A heavy hall cabinet stands on a leg at each corner. The same leg must serve all four.

1. It fixes under an 18 mm board, whose underside is 120 mm above the ground.
2. Seat centre: 57 mm from the board's end and 60 mm from its front or rear edge. Four 3 mm pilots, 15 deep, lie 29.7 mm from that centre, on lines parallel to the board's edges. They take 4.2 x 19 pan-head screws with heads 8 across.
3. To resist tipping, the foot must bear on the ground no more than 40 mm behind the front edge. No part may pass the board's edges.
4. Load: 500 N down, with 150 N sideways at the foot when the cabinet is pushed.
5. Floors are mopped, and the legs are in full view.
6. 8,000 a year.

Upright, a leg with this 27 mm foot would bear 51 mm back, so the leg leans 10 degrees toward the corner. Its foot moves 120 x tan 10° = 21 mm outward, or 15 mm along each edge. The flat of the foot then begins 36 mm from the front.

Black ABS needs no paint and doesn't swell when mopped, and 8,000 a year pays for a mould. The leg tapers from 46 to 27 mm with a 3.5 mm wall, open at the top. At the root, 500 N x 21 mm plus 150 N x 120 mm is about 29 Nm; over a section modulus of 4,600 mm³ that is 6 N/mm², low for ABS.

The flange is 74 across and 4.5 thick, flat under the screw heads. The mould draws along the leaning axis, so the screw holes taper by 13 degrees, more than the lean. They are 4.5 mm under the heads and 6.6 mm at the board. The screws sit at 45 degrees to the lean, which suits all four corners.

CAD program (CadQuery, mm):

```python
"""Corner leg."""

from math import radians, tan
import cadquery as cq

LEG_H = 120
LEG_TOP_D, LEG_FOOT_D, LEG_FOOT_R = 46, 27, 4.5
SPLAY = 10  # toward the corners: 7 degrees from the front
LEG_WALL, LEG_ROOT_R, LEG_MOUTH_R, FLANGE_D, FLANGE_T = 3.5, 1.5, 6, 74, 4.5
FLANGE_TAPER, HOLE_DRAFT = 0.2, SPLAY + 3  # so that the mould draws along the leg; the holes are narrowest under the screw heads
LEG_SCREWS = [(x, y) for x in (-21, 21) for y in (-21, 21)]
SCREWS = {  # diameter, length, pilot, clearance
    "Carcass screw": (5, 50, 3.5, 5.5),
    "Drawer screw": (4, 40, 2.8, 4.5),
    "Leg screw": (4.2, 19, 3, 4.5),
    "Bracket screw": (4.2, 38, 3, 4.5),
    "Hinge screw": (3.5, 16, 2.5, 4),
    "Plate screw": (3.5, 13, 2.5, 4),
    "Back screw": (3, 20, 2, 3.5),
    "Runner screw": (3.5, 13, 2.5, 4),
}


def splayed(top_d, bottom_d, depth):
    return (
        cq.Workplane("XY")
        .circle(top_d / 2)
        .workplane(offset=-depth)
        .center(depth * tan(radians(SPLAY)), 0)
        .circle(bottom_d / 2)
        .loft()
    )


flange = splayed(FLANGE_D, FLANGE_D - FLANGE_TAPER, FLANGE_T)
outside, inside = (
    splayed(LEG_TOP_D - 2 * wall, LEG_FOOT_D - 2 * wall, LEG_H - wall)
    .faces("<Z")
    .edges()
    .fillet(LEG_FOOT_R - wall)
    for wall in (0, LEG_WALL)
)
leg = flange.union(outside).cut(inside)
leg = (
    leg.edges()
    .filter(lambda e: abs(e.Center().z + FLANGE_T) < 0.1)
    .sort(lambda e: e.Length())[0]
    .fillet(LEG_ROOT_R)
)
leg = leg.faces(">Z").edges().sort(lambda e: e.Length())[0].fillet(LEG_MOUTH_R)

clearance = SCREWS["Leg screw"][3]
hole = cq.Solid.makeCone(
    clearance / 2,
    clearance / 2 + FLANGE_T * tan(radians(HOLE_DRAFT)),
    FLANGE_T,
    pnt=cq.Vector(0, 0, -FLANGE_T),
)
holes = cq.Workplane("XY").pushPoints(LEG_SCREWS).eachpoint(lambda loc: hole.moved(loc))
leg = leg.cut(holes)

result = leg
```
